Three of a spraying drone's six rotors turn anticlockwise, seen from above. Each has two blades that hinge so that the arms can fold. This is one such blade; 18,000 a year.

Datum: the blade's pivot, parallel to the rotor's axis and 30 mm from it.
- A bronze bush, 9 mm outside and 8 mm long, is pressed into the blade and turns on the pivot's bolt.
- Plastic washers, 18 mm across and 8 mm apart, hold the blade from above and below.
- A 9 mm post stands 17 mm from the pivot, toward the rotor's axis. The blade must swing 90° each way past it.
- The next rotor's axis is 702 mm away, and its blades are as long.
- At the motor's peak torque the blade lifts 59 N at 5,350 rpm.
- Hover power decides the flight time.
- Sun, grit, pesticide and knocks.

A twisted blade in this number is moulded, and glass-filled nylon gives it stiffness and takes knocks. The mould parts along the blade's camber line.

The tip reaches 330 mm from the rotor's axis, which leaves 42 mm to the next rotor's disc. The chord is widest, 50 mm, at 62 mm from the pivot and falls to 12 mm at the tip, while the pitch falls from 21° to 8°, as the outer part moves faster.

The blade weighs about 36 g, centred 136 mm from the axis. At 560 rad/s it pulls with 0.036 x 0.136 x 560² = 1.5 kN, or about 14 MPa in the 5.6 mm thick neck. The eye has less section, 86 mm² beside the bush, and takes about 18 MPa, with more at the hole's edge. Lift adds bending, so the blade is moulded rising by 0.8°, and its own pull then takes off part of it. The neck and the eye still need a fatigue test.

The 22 mm eye clears the post by about 1.5 mm. The gate sits on a flat behind the eye.

CAD program (CadQuery, mm):

```python
"""Anticlockwise blade."""

from math import cos, radians, sqrt, tan
import cadquery as cq

DRAFT = 1
FINE_DRAFT = 0.7
BLADE_EYE_D = 22
BLADE_RIM_T = 6
BLADE_BOSS_D = 13
BLADE_EYE_T = 8
BLADE_GATE_X = -10.4
PIVOT_D = 6
BLADE_BUSH = (PIVOT_D, 9, BLADE_EYE_T)
BLADE = [(3, 10, 20, 0, 5.6, 3), (15, 11, 23, 2, 5.6, 3), (28, 12, 30, 12, 5.6, 2), (44, 13, 41, 20, 5.2, 1), (62, 14, 50, 21, 4.5, 0.7), (90, 14, 48, 18, 3.7, 0.7), (130, 13, 42, 15, 3, 0.7),
         (180, 11, 35, 12, 2.5, 0.7), (230, 9, 28, 10, 2, 0.7), (275, 7.5, 22, 9, 1.7, 0.7), (292, 6.5, 19, 8, 1.5, 0.7), (300, 3, 12, 8, 1.4, 0.7)]
BLADE_CONE = 0.8  # the blade is moulded rising, so that its own pull takes part of the thrust's bending off the neck
BLADE_CAMBER = 0.04


def slope(angle):
    return tan(radians(angle))


def half_section(points):
    """(radius, z) points, revolved about z."""
    return cq.Workplane("XZ").polyline(points).close().revolve(360, (0, 0, 0), (0, 1, 0))


def blade_line(station, side, hand):
    """Points from the leading to the trailing edge: on the back (side 1), the camber line (0) or the face (-1)."""
    x, lead, chord, pitch, thickness, edge = station
    points, rise = [], max(x - BLADE[1][0], 0) * slope(BLADE_CONE)
    for t in (0, 0.04, 0.12, 0.28, 0.5, 0.75, 1):
        swell = 2.6 * sqrt(t) * (1 - t)
        y = lead - t * chord * cos(radians(pitch))
        z = rise + y * slope(pitch) + BLADE_CAMBER * chord * min(pitch / 8, 1) * (4 * t * (1 - t) - 0.7) + side * (edge + (thickness - edge) * swell) / 2
        points.append(cq.Vector(x, hand * y, z))
    return points


def blade_curve(points):
    return cq.Edge.makeSpline(points, parameters=[0, 0.1, 0.22, 0.4, 0.6, 0.8, 1])


hand = 1

sections = []
for station in BLADE:
    back, face = blade_line(station, 1, hand), blade_line(station, -1, hand)
    sections.append(cq.Wire.assembleEdges([blade_curve(back), cq.Edge.makeLine(back[-1], face[-1]), blade_curve(face), cq.Edge.makeLine(face[0], back[0])]))
r, boss, h, rim, lean = BLADE_EYE_D / 2, BLADE_BOSS_D / 2, BLADE_EYE_T / 2, BLADE_RIM_T / 2, slope(DRAFT)

eye = half_section([(0, -h), (boss, -h), (boss + 0.3, -rim), (r - rim * lean, -rim), (r, 0), (r - rim * lean, rim), (boss + 0.3, rim), (boss, h), (0, h)])
gate = (
    cq.Workplane("XZ")
    .polyline([(-r - 1, -h), (BLADE_GATE_X + h * lean, -h), (BLADE_GATE_X, 0), (BLADE_GATE_X + h * lean, h), (-r - 1, h)])
    .close()
    .extrude(r, both=True)
)
bore = (BLADE_BUSH[1] - 0.09) / 2
mouth = bore + h * slope(FINE_DRAFT)
pins = half_section([(0, -h), (mouth, -h), (bore, 0), (mouth, h), (0, h)])

result = cq.Workplane(obj=cq.Solid.makeLoft(sections)).union(eye).cut(gate).cut(pins)
```
